The tray holds four AAA cells (IEC LR03, 44.5 × 10.5 mm) in series on a toy robot's sloping back. Datum: the middle of its underside. The body offers two sockets, 7.8 mm across and 1.8 mm deep, with their floors 2.1 mm below the datum, 12.2 mm to each side and 6 mm up the slope, with pilot holes for 2 mm screws, and two rails 25 mm to each side. The keypad's frame starts 27 mm up the slope. Contact plates are 0.4 mm thick and 11 mm high, 10.4 mm wide for one cell or 22.4 for two, with barbed edges. Springs press each cell with 4 N. Two 1.4 mm leads leave on the left. The lid has a tongue 14.1 × 1.15 mm on the left, and on the right an ear, 6.6 mm wide, that reaches 4.6 mm below the rim and carries an M2 screw 31.2 mm out, for a brass insert 3 mm across and 3 mm long. A child changes cells often. 100,000 a year.

Four cells side by side at 12 mm pitch give a tray of 56.5 × 50.4 × 12.4 mm with 1.2 mm walls. Low dividers keep the cells apart.

Polycarbonate is tough enough for screws, snatched lids and drops. The tray is injection moulded and parted at the rim.

Each contact plate slides down between a rib behind it and lips in front, and the barbs on its edges bite into the tray. The rib takes the 4 N of the spring.

Two pegs, 7.4 mm across, locate the tray in the body. A screw sits sunk in each, with its head below the cells, so the child can't reach it without taking them out. The screws draw the tray onto the rails. The pegs are 2.0 mm long and end 0.1 mm short of the sockets' floors. At 2.1 mm they would meet the floors just as the tray meets the rails, and a slightly long peg would keep it off them.

On the left, a loop over the rim takes the lid's tongue. On the right, an ear takes the insert 4.6 mm below the rim. Its bore is 2.7 mm, and the insert is pressed in hot, so that the plastic flows round the brass and grips it. In a bore of 3 mm, as wide as the insert, nothing would grip the brass and the lid's screw could pull it out. Each lead leaves through a notch that its insulation fills, then passes an eye that eases a pull on the solder.

The part in CadQuery (millimetres):

```python
"""Battery tray."""

import math
import cadquery as cq

DRAFT = 1.0
RIB_DRAFT = 0.6
BOX_PEG_U, BOX_PEG_V, BOX_PEG_D, BOX_PEG_L = 12.2, 6, 7.4, 2  # the pegs end 0.1 short of the sockets' floors
BOX_SCREW_Z = -0.7
BOX_L, BOX_B, TRAY_H, BOX_WALL, BOX_CORNER = 56.5, 50.4, 12.4, 1.2, 1.8
CELL_D = 10.3
CELL_PITCH = 12
CELL_Z = BOX_WALL + CELL_D / 2
CELL_ROWS = [CELL_PITCH * k for k in (1.5, 0.5, -0.5, -1.5)]
CONTACT_X = 26.2
CONTACT_T = 0.4
LINK_TOP = TRAY_H - CELL_Z - 0.1  # the lid holds the links down
SOLDER_Y = LINK_TOP - 1
LID_SCREW_L = 8
LID_THREAD_L = 3.4
INSERT_D, INSERT_L, EAR_FOOT = 3, 3, 2.6
LID_EAR_X, LID_EAR_R, LID_EAR_DROP = 31.2, 3.3, LID_SCREW_L - LID_THREAD_L
LOOP_X, LOOP_W = -31.4, 14.6
LEAD_EYE_X, LEAD_EYE_Y, LEAD_EYE_R = -30.3, 12.3, 2.3
LEAD_D = 1.4


def slope(angle):
    return math.tan(math.radians(angle))


def rectangle(length, width, radius=0, corners=None):
    sketch = cq.Sketch().rect(length, width)
    return sketch.vertices(corners).fillet(radius) if radius else sketch


def drafted(x0, x1, y0, y1, root, tip, radius=0, corners=None):
    """A rectangular prism that has the given size at its tip and grows toward its root."""
    length, width = abs(x1 - x0), abs(y1 - y0)
    grow = abs(tip - root) * slope(RIB_DRAFT)
    foot = rectangle(length + 2 * grow, width + 2 * grow, radius and radius + grow, corners)
    end = rectangle(length, width, radius, corners)
    return (
        cq.Workplane("XY", origin=((x0 + x1) / 2, (y0 + y1) / 2, root))
        .placeSketch(foot, end.moved(cq.Location(cq.Vector(0, 0, tip - root))))
        .loft(ruled=True)
    )


def pin(x, y, d, root, tip, draft=DRAFT):
    """A round pin, d across at its tip."""
    if not draft:
        return cq.Workplane("XY", origin=(x, y, root)).circle(d / 2).extrude(tip - root)
    length = abs(tip - root)
    direction = cq.Vector(0, 0, math.copysign(1, tip - root))
    cone = cq.Solid.makeCone(d / 2 + length * slope(draft), d / 2, length, cq.Vector(x, y, root), direction)
    return cq.Workplane(obj=cone)


def tray_block(by, root, tip):
    """The tray's outline, moved inward and drafted."""
    x, y = BOX_L / 2 - by, BOX_B / 2 - by
    return drafted(-x, x, -y, y, root, tip, BOX_CORNER - by)


lean, face, top = TRAY_H * slope(RIB_DRAFT), CONTACT_X - CONTACT_T - 0.05, TRAY_H - 1.6

room = tray_block(BOX_WALL + lean, TRAY_H + 1, BOX_WALL)
# Dividers between the cells
for y in (-CELL_PITCH, 0, CELL_PITCH):
    room = room.cut(drafted(-face + 2.2, face - 2.2, y - 0.62, y + 0.62, 0, CELL_Z))
# Each contact stands between a rib behind its dome and lips at its edges
for s, edges in ((1, (-2, 0, 2)), (-1, (-2, -1, 1, 2))):
    for y in CELL_ROWS:
        room = room.cut(drafted(s * (CONTACT_X + 0.12), s * BOX_L, y - 0.7, y + 0.7, 0, top))
    for y in (k * CELL_PITCH for k in edges):
        room = room.cut(drafted(s * (face - 1.45), s * (face - 0.15), y - 2, y + 2, 0, top))
        room = room.cut(drafted(s * (face - 0.5), s * BOX_L, y - 0.7, y + 0.7, 0, top - 0.2))

tray = tray_block(lean, TRAY_H, 0)
ear_top = TRAY_H - LID_EAR_DROP
tray = tray.union(
    drafted(BOX_L / 2 - 0.6, LID_EAR_X + LID_EAR_R, -LID_EAR_R, LID_EAR_R, ear_top, EAR_FOOT, LID_EAR_R - 0.05, ">X")
)
for s in (1, -1):
    y = s * LEAD_EYE_Y
    tray = tray.union(
        drafted(LEAD_EYE_X - LEAD_EYE_R, -BOX_L / 2 + 0.6, y - LEAD_EYE_R, y + LEAD_EYE_R, TRAY_H, TRAY_H - 2.5, 1.5)
    )
    tray = tray.cut(pin(LEAD_EYE_X, y, LEAD_D + 0.9, 0, TRAY_H + 1, draft=0))

# The loop that holds the lid's tongue
for s in (1, -1):
    tray = tray.union(
        drafted(LOOP_X, -BOX_L / 2 + 0.6, s * (LOOP_W / 2 + 0.05), s * (LOOP_W / 2 + 1.5), TRAY_H, TRAY_H - 4, 0.3)
    )
tray = tray.union(
    drafted(
        LOOP_X, -BOX_L / 2 - 0.35, -LOOP_W / 2 - 1.5, LOOP_W / 2 + 1.5, TRAY_H, TRAY_H + 2 * BOX_WALL + 0.1, 0.5
    )
)
tray = tray.cut(drafted(LOOP_X - 2, -BOX_L / 2 - 0.25, -LOOP_W / 2, LOOP_W / 2, -8, TRAY_H + BOX_WALL + 0.1))

# Two hollow pegs that sit in the body's sockets
lead = 0.4
for s in (1, -1):
    tray = tray.union(pin(s * BOX_PEG_U, BOX_PEG_V, BOX_PEG_D, 0, -BOX_PEG_L + lead))
    tray = tray.union(pin(s * BOX_PEG_U, BOX_PEG_V, BOX_PEG_D - 2 * lead, -BOX_PEG_L + lead, -BOX_PEG_L, draft=45))

tray = tray.cut(room)
for s in (1, -1):
    for d, floor in ((4.3, BOX_SCREW_Z), (2.3, -BOX_PEG_L)):
        tray = tray.cut(pin(s * BOX_PEG_U, BOX_PEG_V, d, BOX_WALL + 0.5, floor))

# The way of the lid's ear, and under it the seat of the brass insert, which is pressed in hot
tray = tray.cut(drafted(BOX_L / 2 - 0.06, BOX_L, -LID_EAR_R - 0.5, LID_EAR_R + 0.5, TRAY_H + 1, ear_top))
tray = tray.cut(pin(LID_EAR_X, 0, INSERT_D - 0.3, ear_top + 0.1, ear_top - INSERT_L - 1, draft=0))
tray = tray.cut(pin(LID_EAR_X, 0, 2.3, ear_top, EAR_FOOT))

# A notch under the lid for each lead, which its insulation fills
for y in CELL_ROWS[::3]:
    tray = tray.cut(
        drafted(
            -BOX_L / 2 - 1,
            -CONTACT_X,
            y - LEAD_D / 2 - 0.05,
            y + LEAD_D / 2 + 0.05,
            TRAY_H + 1,
            CELL_Z + SOLDER_Y - LEAD_D / 2 - 0.05,
        )
    )

result = tray
```
